This is the right half of a 1.0 kg flying wing's body, 100 a year; it gives about 0.15 m² of lifting area, lands on grass and takes 3.7 N m of bending at the root in a 3 g turn. Measured from the nose on the root plane, with heights from the flat belly, it carries half of a 320 g battery (124 mm across, 50 mm fore and aft, 24 mm high, front face 83 mm back), which must stay put in a landing, and two servos with 22.8 × 12.2 mm cases, set lengthwise square to the hinge line with their middles 5.3 mm behind the output shafts, which stand 238 mm out and 302 back, and 470 out and 404 back; their ears rest 26 and 18 mm up and their cases reach 15.9 mm lower. Control panels hinge on a line that starts 345 mm back and sweeps 17°, a fin closes the tip at 594 mm, and 4 mm square carbon tubes, one swept by 27.5° from 114 mm back and two straight across at 182 and 250 mm, take the bending. At the root it shares with the left half a camera servo of the same size (output shaft 62 mm back, case set fore and aft with its middle 5.3 mm ahead of the shaft, ears 40 up), a 48 mm square autopilot (middle 222 back and 4 to the left, pocket floor 29 up) and the motor's plywood mount, 58 mm wide, whose plates clasp the foam between 10 and 21 mm up, from 322 back on top and from 262 back below. Farther out sit the receiver, 52 × 17 mm, at 338 out and 358 back, its length swept back 38°, and the aerial's base, 26 × 24 mm, at 384 out and 388 back, its longer side along the hinge line, both 13 up. A 1.8 mm aerial wire hangs from the base through the wing at 387 out and 381 back, and the outer servo's plug coupling, 21 × 4 mm and 10.3 high, lies at 448 out and 380 back, 11 up, its length swept back 24°.

The tubes carry the bending, so the body can be light and tough: expanded polypropylene of 24 g a litre, milled from block. The section blends in straight lines from 345 mm of chord and about 44 mm of thickness at the root to 155 and 16 mm at the tip. That gives 0.149 m².

The tubes lie in grooves 4.1 mm wide and deep, open to the belly, where glue can reach them. Most pockets open upward and have 3.5 mm corners for the cutter. Under the outer servo only 2 mm of foam remains.

The battery bay's front wall is undercut by 12 mm, so the pack's front edge is held down. A 32 mm cutter makes the undercut while its shank stays inside the bay. Servo leads, 1.2 mm thick, stand on edge in a slit 2.5 mm wide. It doesn't grip them: two abreast fill only 2.4 mm, and farther out one runs alone, so clear tape across the slit must hold them in. The last 20 mm before the hinge are flat, for hinge tape.

The model, in build123d:

```python
"""Right core."""

import functools
import math
from collections import namedtuple
from build123d import *

SPAN = 1200
FIN_T = 6
CORE_SPAN = SPAN / 2 - FIN_T
ROOT_CHORD = 345  # nose to hinge line
RIBS = 7  # sections of the loft, blended evenly from root to tip
LE_SWEEP = 32
HINGE_SWEEP = 17
NOSE_Z = (16, 5)
HINGE_Z = (22, 11)
HEEL_Z = (11, 1.5)  # underside at the hinge line
CROWN_AT = (0, 0.11, 0.37, 0.66, 0.86)  # control points of the upper curve, as shares of its length
CROWN_Z = ((35, 54, 52, 35), (9, 18, 20, 15))
LAND, LAND_SLOPE = 20, 4  # flat strip ahead of the hinge line, for the tapes
CHIN_AT, CHIN_DROP = 0.08, 0.35  # control points of the lower nose curve
FLAT_FROM, FLAT_TO, REFLEX_AT = 0.25, 0.75, 0.87  # flat belly and reflex, as shares of the chord
SPAR = 4
SPAR_PLAY = 0.1
SPAR_AT, SWEPT_SPAR_L = 0.33, 645
CROSS_SPARS = {"Front": -182, "Rear": -250}  # y
WEDGE_L = 45
GROOVE, GROOVE_R = SPAR + SPAR_PLAY, 1.8
Pocket = namedtuple("Pocket", "name x y length width turn floor r")
POCKET_R = 3.5  # the cutter rounds the corners
BAY = Pocket("battery bay", 0, -130, 152, 70, 0, SPAR, 6)
BAY_FLOOR_T, BAY_PLAY = 1.5, 1  # a plywood floor, glued on the swept spars, carries the battery
LIP, LIP_R = 12, 16  # the battery's front edge is tucked under the bay's front wall
FINGER_NOTCH = Pocket("finger notch", 80, -142, 38, 46, 0, 24, 6)
BOARD_POCKET = Pocket("autopilot pocket", -4, -222, 52, 52, 0, 29, POCKET_R)
RECEIVER_POCKET = Pocket("receiver pocket", 342, -361, 76, 18, -38, 13, POCKET_R)
WHIP_POCKET = Pocket("whip pocket", 384, -388, 30, 28, -17, 13, POCKET_R)
VIDEO_POCKET = Pocket("transmitter pocket", -327, -349, 56, 28, 19, 18, POCKET_R)
VENT_L = 38  # left half only: under its video transmitter the pocket is open to the belly, and air rises past both its sides
VIDEO_WELLS = [("transmitter plug well", 32, 16, 14, 0), ("coupling nut well", -30, 16, 14, -2), ("aerial elbow seat", -41, 14, 8, 1)]  # along the transmitter, length, width, floor above its own
SLIT_CORNERS = [(62, -203), (148, -203), (186, -208), (246, -270), (282, -296), (318, -322), (474, -391)]
SLIT_STEPS = (1, 1, 4, 2, 2, 6)  # its floor steps down with the wing's top
SLIT = [(a[0] + (b[0] - a[0]) * k / n, a[1] + (b[1] - a[1]) * k / n) for a, b, n in zip(SLIT_CORNERS, SLIT_CORNERS[1:], SLIT_STEPS) for k in range(n)] + SLIT_CORNERS[-1:]
FILTER_FORK, ELEVON_FORK, RADIO_FORK = (SLIT.index(corner) for corner in SLIT_CORNERS[2:5])
SLIT_TO_RADIO = {-1: (291, -333), 1: (315, -339)}
SLIT_W, SLIT_DEPTH = 2.5, 9.8  # the leads' knife slit is routed
WELL, WELL_L = 8, 16  # where the leads come up out of the slit
COUPLER_POCKET = Pocket("coupler pocket", 448, -379.5, 30, 4.2, -24, 11, GROOVE_R)  # the rudder servo plugs into its extension lead here
Panel = namedtuple("Panel", "start end skew rod_at servo_ahead servo_z tapes throw")
PANELS = {
    "elevon": Panel(132, 427.5, (17, 11), 229, 111, 26, (149, 204, 255, 410), (-33, 30)),
    "rudder": Panel(430, 611, (11, 0), 481, 81, 18, (447, 506, 584), (-25, 52)),
}
SERVO_L, SERVO_W, SERVO_AXIS = 22.8, 12.2, 6.1
SERVO_MID = SERVO_AXIS - SERVO_L / 2
SERVO_EARS = 32.3
SERVO_DOWN = 15.9
LEAD_Z = 4 - SERVO_DOWN
ARM_R = 14.5
WALL_Y = -366
SEAT_Z = (10, 21)  # the foam tongue between the two plates
PLATE_W = 58
PLATE_Y = (-352, -322)
KEEL_Y = -262
PAN_Y, PAN_Z = -62, 40
Unit = namedtuple("Unit", "x y turn length width height")
PAD_T = 1
BATTERY = Unit(0, -108, 0, 124, 50, 24)  # right forward it balances the wing 225 behind the nose, 13 ahead of its neutral point
WHIP_BASE = Unit(WHIP_POCKET.x, WHIP_POCKET.y, WHIP_POCKET.turn, 26, 24, 9)
WHIP_AT = (1, 8)
TRAIL_HOLE = 2.5


def sin(angle):
    return math.sin(math.radians(angle))


def cos(angle):
    return math.cos(math.radians(angle))


def tan(angle):
    return math.tan(math.radians(angle))


def solve(f, low, high):
    """The root of f between low and high."""
    for _ in range(40):
        mid = (low + high) / 2
        low, high = (mid, high) if f(low) * f(mid) > 0 else (low, mid)
    return low


def section(end):
    """Control points (x, y, z) of the root (0) or tip (1) section, curve by curve, from the nose over the top and back."""
    x = end * CORE_SPAN
    nose, hinge = -x * tan(LE_SWEEP), -ROOT_CHORD - x * tan(HINGE_SWEEP)
    chord = nose - hinge
    run, land_z = chord - LAND, HINGE_Z[end] + LAND * tan(LAND_SLOPE)
    heights = (*CROWN_Z[end], land_z + (1 - CROWN_AT[-1]) * run * tan(LAND_SLOPE))
    tip, land, top, heel = (x, nose, NOSE_Z[end]), (x, hinge + LAND, land_z), (x, hinge, HINGE_Z[end]), (x, hinge, HEEL_Z[end])
    belly = lambda share, z=0: (x, nose - share * chord, z)
    return {
        "crown": [tip, *[(x, nose - share * run, z) for share, z in zip(CROWN_AT, heights)], land],
        "land": [land, top],
        "hinge face": [top, heel],
        "reflex": [heel, belly(REFLEX_AT), belly(FLAT_TO)],
        "flat": [belly(FLAT_TO), belly(FLAT_FROM)],
        "chin": [belly(FLAT_FROM), belly(CHIN_AT), belly(0, CHIN_DROP * NOSE_Z[end]), tip],
    }


def skin(curve, u, v):
    """The point of the right core's skin at u along a curve and v from root to tip."""
    pairs = list(zip(section(0)[curve], section(1)[curve]))
    n = len(pairs) - 1
    weights = [math.comb(n, k) * u**k * (1 - u) ** (n - k) for k in range(n + 1)]
    return tuple(sum(w * (a[i] + (b[i] - a[i]) * v) for w, (a, b) in zip(weights, pairs)) for i in range(3))


@functools.cache
def top_z(x, y):
    v = abs(x) / CORE_SPAN
    _, land_y, land_z = skin("crown", 1, v)
    if y <= land_y:
        return land_z - (land_y - y) * tan(LAND_SLOPE)
    return skin("crown", solve(lambda u: skin("crown", u, v)[1] - y, 0, 1), v)[2]


def in_pocket(unit, pocket):
    return Pos(unit.x, unit.y, pocket.floor) * Rot(0, 0, unit.turn)


def servo_at(side, panel):
    station = panel.rod_at - ARM_R
    x = station * cos(HINGE_SWEEP) + panel.servo_ahead * sin(HINGE_SWEEP)
    y = -ROOT_CHORD - station * sin(HINGE_SWEEP) + panel.servo_ahead * cos(HINGE_SWEEP)
    return side * x, y, panel.servo_z, 90 - side * HINGE_SWEEP


def servo_pockets(name, x, y, z, turn):
    """A recess for the ears, a pocket for the case and a way up for the lead."""
    pocket = lambda what, ahead, length, width, floor: Pocket(f"{name} {what}", x + ahead * cos(turn), y + ahead * sin(turn), length, width, turn, floor, POCKET_R)
    return [
        pocket("servo ears", SERVO_MID, SERVO_EARS + 5, SERVO_W + 0.2, z),
        pocket("servo case", SERVO_MID, SERVO_L + 5, SERVO_W + 0.2, z - SERVO_DOWN - 0.1),
        pocket("servo lead", SERVO_AXIS + 3, 15, WELL, z + LEAD_Z - 2),
    ]


def slit_runs():
    """Each straight of the slit, with its floor."""
    return [(a, b, math.ceil(2 * (max(top_z(*a), top_z(*b)) - SLIT_DEPTH)) / 2) for a, b in zip(SLIT, SLIT[1:])]


def battery_lip():
    """The undercut in the bay's front wall: its floor is level with the battery's pad."""
    return Pocket("battery lip", 0, BAY.y + BAY.width / 2 + LIP - LIP_R, BAY.length - 2 * BAY_PLAY, 2 * LIP_R, 0, BAY.floor + BAY_FLOOR_T + PAD_T, LIP_R)


def coupler_pocket(side):
    return COUPLER_POCKET._replace(x=side * COUPLER_POCKET.x, turn=side * COUPLER_POCKET.turn)


def video_pockets():
    p = VIDEO_POCKET
    return [p, *[Pocket(name, p.x + along * cos(p.turn), p.y + along * sin(p.turn), length, width, p.turn, p.floor + rise, POCKET_R) for name, along, length, width, rise in VIDEO_WELLS]]


def top_pockets(side):
    well = Pocket("lead well", side * SLIT[0][0], SLIT[0][1], WELL_L, WELL, 0, slit_runs()[0][2], POCKET_R)
    seat = Pocket("mount seat", 0, PLATE_Y[1] - 25, PLATE_W + 1, 51, 0, SEAT_Z[1], POCKET_R)
    pockets = [BAY, BOARD_POCKET, well, seat, coupler_pocket(side), *servo_pockets("pan", 0, PAN_Y, PAN_Z, -90)]
    for name, panel in PANELS.items():
        pockets += servo_pockets(name, *servo_at(side, panel))
    return pockets + ([FINGER_NOTCH, RECEIVER_POCKET, WHIP_POCKET] if side > 0 else video_pockets())


def slits(side):
    """The main slit, and the branches to the elevon servo and to the radio."""
    runs = slit_runs()
    x, y, _, turn = servo_at(1, PANELS["elevon"])
    branches = [(SLIT[ELEVON_FORK], (x + 13 * cos(turn), y + 13 * sin(turn)), runs[ELEVON_FORK][2]), (SLIT[RADIO_FORK], SLIT_TO_RADIO[side], runs[RADIO_FORK][2])]
    return [((side * a[0], a[1]), (side * b[0], b[1]), floor) for a, b, floor in runs + branches]


SPAR_Y, SPAR_TIP_Y = (s["crown"][0][1] * (1 - SPAR_AT) + s["land"][1][1] * SPAR_AT for s in (section(0), section(1)))
SPAR_SWEEP = math.degrees(math.atan2(SPAR_Y - SPAR_TIP_Y, CORE_SPAN))


def spar_x(y, aft=0):
    """Where the right swept spar's axis, or a line so far aft of it, crosses y."""
    return (SPAR_Y - aft / cos(SPAR_SWEEP) - y) / tan(SPAR_SWEEP)


def spar_fork(side, y):
    """In the point of the fork between a swept and a cross spar, with x along its middle."""
    return Pos(side * spar_x(y + SPAR / 2, SPAR / 2), y + SPAR / 2, 0) * Rot(0, 0, 90 + side * (90 - SPAR_SWEEP / 2))


def wedge_seats(side):
    """The point and the two corners of each seat, which lie in the grooves."""
    point, base = -SPAR / 2 / sin(SPAR_SWEEP / 2), WEDGE_L + SPAR_PLAY
    half = (base - point) * tan(SPAR_SWEEP / 2)
    return [[tuple((spar_fork(side, y) * Pos(*corner)).position)[:2] for corner in ((point, 0), (base, -half), (base, half))] for y in CROSS_SPARS.values()]


def belly_pockets(side):
    groove = lambda name, x, y, turn, length: Pocket(f"{name} spar groove", x, y, length, GROOVE, turn, GROOVE, GROOVE_R)
    reach = SWEPT_SPAR_L / 2
    return [
        groove("swept", side * reach * cos(SPAR_SWEEP), SPAR_Y - reach * sin(SPAR_SWEEP), -side * SPAR_SWEEP, SWEPT_SPAR_L + 2 * SPAR),
        *[groove(name.lower(), 0, y, 0, 2 * spar_x(y) + SPAR / 2) for name, y in CROSS_SPARS.items()],
        Pocket("keel seat", 0, (KEEL_Y + WALL_Y) / 2, PLATE_W + 1, KEEL_Y - WALL_Y + 1, 0, SEAT_Z[0], POCKET_R),
        *[VIDEO_POCKET._replace(name="transmitter vent", length=VENT_L, floor=VIDEO_POCKET.floor + 1)] * (side < 0),
    ]


def trail_hole():
    return tuple((in_pocket(WHIP_BASE, WHIP_POCKET) * Pos(*WHIP_AT, 0)).position)[:2]


side = 1

with BuildPart() as core:
    for share in (k / (RIBS - 1) for k in range(RIBS)):
        with BuildSketch(Plane.YZ.offset(side * share * CORE_SPAN)):
            with BuildLine():
                for root, tip in zip(section(0).values(), section(1).values()):
                    points = [Vector(a[1:]) * (1 - share) + Vector(b[1:]) * share for a, b in zip(root, tip)]
                    (Bezier if len(points) > 2 else Line)(*points)
            make_face()
    loft()
    for pockets, way in ((top_pockets(side), 1), (belly_pockets(side), -1)):
        for p in pockets:
            with BuildSketch(Plane.XY.offset(p.floor)):
                with Locations((p.x, p.y)):
                    RectangleRounded(p.length, p.width, p.r, rotation=p.turn)
            extrude(amount=way * 50, mode=Mode.SUBTRACT)
    lip = battery_lip()
    with BuildSketch(Plane.XY.offset(lip.floor)):
        with Locations((lip.x, lip.y)):
            SlotOverall(lip.length, lip.width)
    extrude(amount=BATTERY.height + BAY_PLAY, mode=Mode.SUBTRACT)
    with BuildSketch(Plane.XY.offset(GROOVE)):
        for corners in wedge_seats(side):
            Polygon(*corners, align=None)
    extrude(amount=-2 * GROOVE, mode=Mode.SUBTRACT)
    for a, b, floor in slits(side):
        with BuildSketch(Plane.XY.offset(floor)):
            SlotCenterPoint(((a[0] + b[0]) / 2, (a[1] + b[1]) / 2), b, SLIT_W)
        extrude(amount=20, mode=Mode.SUBTRACT)
    if side > 0:
        with BuildSketch(Plane.XY.offset(-1)):
            with Locations(trail_hole()):
                Circle(TRAIL_HOLE / 2)
        extrude(amount=WHIP_POCKET.floor + 2, mode=Mode.SUBTRACT)

result = core.part
```
